When a 400 V switch opens under load, an arc burns at each pair of contact tips. This part draws the arc off the tips, cools it and shields the plastic chamber. There are 24 in each product, so 48,000 a year. Distances are from the pole's centre, heights from the fixed contact's top face.

1. The tips are 5 mm across and 1 mm thick, centred 10 mm out.
2. The moving contact is 7.2 mm wide and ends 13 mm out. Its underside moves between 2 and 5.5 mm high. The part must not touch it.
3. The chamber is 12 mm wide at the contact, narrows to 11.5 mm at 13 mm high, and ends 17.7 mm out.
4. Ledges in the chamber support the part at 2.5 mm high, and a rib over its back holds it down at 12.6 mm. Two more ribs, which reach 6.9 mm out, keep it from sliding towards the pole's centre.
5. No fastening; it's set on the ledges by hand, and the hood, which has the chamber's walls and ribs, is then lowered over it.

An arc is pulled towards steel, because steel carries its magnetic field better than air. A steel U round the tips, open towards the pole's centre, therefore pulls the arc outwards, away from the contact.

I stamp it from 0.8 mm DC01 strip: at 48,000 a year a progressive tool is worthwhile. Both bends have an inside radius of one thickness, which mild steel takes without cracking. Nickel plating keeps off rust.

The U is 11.4 mm wide, so the hood passes over it and it can't turn. Inside, 9.8 mm leaves 1.3 mm on each side of the moving contact, and the back stands 3.8 mm beyond its end. The legs start 7 mm out, just before the tips' inner edge, so they flank the tips' full width. In height they start at 2.5 mm, while the open gap runs from 1 to 4.5 mm, so its lower 1.5 mm lies beside the bare plastic ledges. I can't bring the steel much lower: it's 2.5 mm from the fixed contact and 1.3 mm from the moving one, 3.8 mm in all, and that must not fall below the 3.5 mm between the open tips.

At 10 mm high it fills the space between the ledges and the rib over its back with 0.1 mm of play. The ribs in front of its legs and the chamber's end keep it in place lengthwise, so it needs no fixing.

CAD program (build123d, mm):

```python
"""Arc chute. A steel U round each pair of tips, which draws the arc off them, cools it and shields the hood.
y runs outwards from the pole's centre; z = 0 is the U's mid-height, 7.5 mm above the fixed contact's top face."""

from contextlib import contextmanager
from build123d import *

DRAFT = 1
SHEET = 1.5
BEND = 1.5
CHUTE = (11.4, 10)
CHUTE_SHEET = 0.8
CHUTE_Y = (7, 17.6)


@contextmanager
def extruded(z0, z1, mode=Mode.ADD, draft=DRAFT, plane=Plane.XY):
    """Extrudes the sketch drawn inside it from z0 to z1, narrowing by the draft."""
    with BuildSketch(mode=Mode.PRIVATE) as sketch:
        yield
    way = (0, 0, abs(z1 - z0))
    prisms = [Solid.extrude_taper(f, way, draft) if draft else Solid.extrude(f, way) for f in sketch.faces()]
    add([plane.offset(z0) * (p if z1 > z0 else p.mirror(Plane.XY)) for p in prisms], mode=mode)


def folded(points, length, plane=Plane.XY, curl=0, t=SHEET, r=BEND):
    """Sheet bent along a centre line, which may end in a hinge's curl of the given radius."""
    with BuildLine(mode=Mode.PRIVATE) as line:
        FilletPolyline(*points, radius=r + t / 2)
        if curl:
            JernArc(points[-1], Vector(points[-1]) - Vector(points[-2]), curl, -280)
    with extruded(-length / 2, length / 2, draft=0, plane=plane):
        trace(line.edges(), t)


x, back = (CHUTE[0] - CHUTE_SHEET) / 2, CHUTE_Y[1] - CHUTE_SHEET / 2
with BuildPart() as p:
    folded([(-x, CHUTE_Y[0]), (-x, back), (x, back), (x, CHUTE_Y[0])], CHUTE[1], t=CHUTE_SHEET, r=CHUTE_SHEET)

result = p.part
```
